It closes the battery bay at the back of a warehouse robot and keeps the pack pressed home, and pickers open it by hand at every swap. The opening in the skin is 242 mm wide and reaches up to 169 mm above the floor. At the bottom it is open, and a contact edge, whose top lies 44 mm up, stands out through it. Two pillars with M6 threads stand 111 mm to each side of the centre line, 107 mm up, and end 8 mm behind the skin; the outside must stay at least 4 mm behind the skin, so that the contact edge touches obstacles first. Captive M6 screws go into the pillars. Two rubber buffers, 30 mm in diameter with M6 threads, press on the 15 kg pack with about 150 N each, 75 mm to each side of the centre at the same height. Robots brake at up to 1.3 m/s². We need 300 a year.

In a stop the pack adds 15 x 1.3 = 20 N to the buffers' 300 N. Half of that acts 36 mm inside each screw, 5.8 N m, or about 33 MPa in a 3 mm sheet. So flat DC01 does it, without bends or hinges: laser-cut and powder coated white.

On pillars that end 8 mm behind the skin, its outside lies 5 mm back, as the contact edge asks. It measures 240 x 122 mm with 3 mm corners, which leaves 1 mm at each side and at the top of the opening. The lower gap is wider: 2 mm, over the contact edge.

All four holes are 6.6 mm and lie on one line through the middle of its height. The outer two take the captive screws, the inner two hold the buffers. Because pillars and buffers share that line, the buffers' push doesn't tip the door about its screws.

The part in build123d (millimetres):

```python
"""Battery door, drawn flat: x from the centre line, y up from the floor, z outward from the pillars' ends."""

from build123d import *

SIDES = (-1, 1)
CLEAR = {3: 3.4, 4: 4.5, 5: 5.5, 6: 6.6, 8: 9, 10: 11}
DOOR_W = 240
DOOR_H = 122
DOOR_Z = 107
DOOR_T = 3
DOOR_SCREW_X = 111
BUFFER_X = 75


def holes(diameter, places):
    with Locations(*places):
        Circle(diameter / 2, mode=Mode.SUBTRACT)


DOOR_SCREWS, BUFFERS = ([(s * x, DOOR_Z) for s in SIDES] for x in (DOOR_SCREW_X, BUFFER_X))

with BuildPart() as part:
    with BuildSketch():
        with Locations((0, DOOR_Z)):
            RectangleRounded(DOOR_W, DOOR_H, 3)
        holes(CLEAR[6], DOOR_SCREWS + BUFFERS)
    extrude(amount=DOOR_T)

result = part.part
```
